A stainless tube, 6.35 mm across and 288 long, stands upright on the quadcopter's deck and steadies the air inlet. Design its foot. Origin: the tube's axis on the deck's top face, mm.

The deck is 3 thick, with 3.4 holes at (-4, 9) and (18, 4) for 2.9 x 9.5 tapping screws from below. It also has an 8 mm hole centred at (1, 0): a 1.8 mm lead comes down inside the tube and leaves there. The deck's edge runs 11 from the axis on the -x side.

Tube, inlet and fittings weigh about 70 g, centred 210 above the deck. Take a hard landing as 5 g sideways, which gives 0.72 N m at the deck. Ten a year.

The landing moment decides this part; the mast's weight is nothing. A socket 18 mm deep spreads 0.72 N m to a peak pressure of 6 x 720 / (6.35 x 18²) = 2.1 MPa, which PETG bears easily. The bore is 6.55 mm, leaving a gap for glue.

I print it upright, so the socket comes out round and needs no support. Bending then pulls on the layers. The round collar above the block is 11.35 mm across, and even with the whole moment it sees under 6 MPa.

The block, 34 x 20 x 14 mm, is set off to one side: it covers both screws and stops 1 mm short of the deck's edge. The screws bite 6.5 mm into 2.3 mm pilot holes 8 mm deep. In the worst direction one of them pulls with just under 60 N.

The tube stands on a 2 mm floor, and a 4.5 mm hole through it passes the lead.

CAD program (CadQuery, mm):

```python
"""Mast foot. Block on the deck with the stay's socket at the origin."""

import cadquery as cq

TAPPING_PILOT = 2.3
TAPE_T = 2
INLET_D = 6.35
STAY_L = 288
STAY_LEAD_D = 4.5
MAST_FOOT, MAST_FOOT_MID, MAST_FOOT_SCREWS = (34, 20, 14), (7, 4), [(-4, 9), (18, 4)]


def rounded_block(size, corner, edge=0):
    block = (
        cq.Workplane("XY")
        .rect(size[0], size[1])
        .extrude(size[2])
        .edges("|Z")
        .fillet(corner)
    )
    if edge:
        block = block.faces(">Z").edges().fillet(edge)
    return block


boss = cq.Workplane("XY").circle(INLET_D / 2 + 2.5).extrude(MAST_FOOT[2] + 6)
socket = cq.Workplane("XY", origin=(0, 0, TAPE_T)).circle(INLET_D / 2 + 0.1).extrude(STAY_L)
lead = cq.Workplane("XY").circle(STAY_LEAD_D / 2).extrude(TAPE_T)
screws = cq.Workplane("XY").pushPoints(MAST_FOOT_SCREWS).circle(TAPPING_PILOT / 2).extrude(8)

result = (
    rounded_block(MAST_FOOT, 3, 2)
    .translate((*MAST_FOOT_MID, 0))
    .union(boss)
    .cut(socket)
    .cut(lead)
    .faces(">Z")
    .edges()
    .chamfer(0.5)
    .cut(screws)
)
```
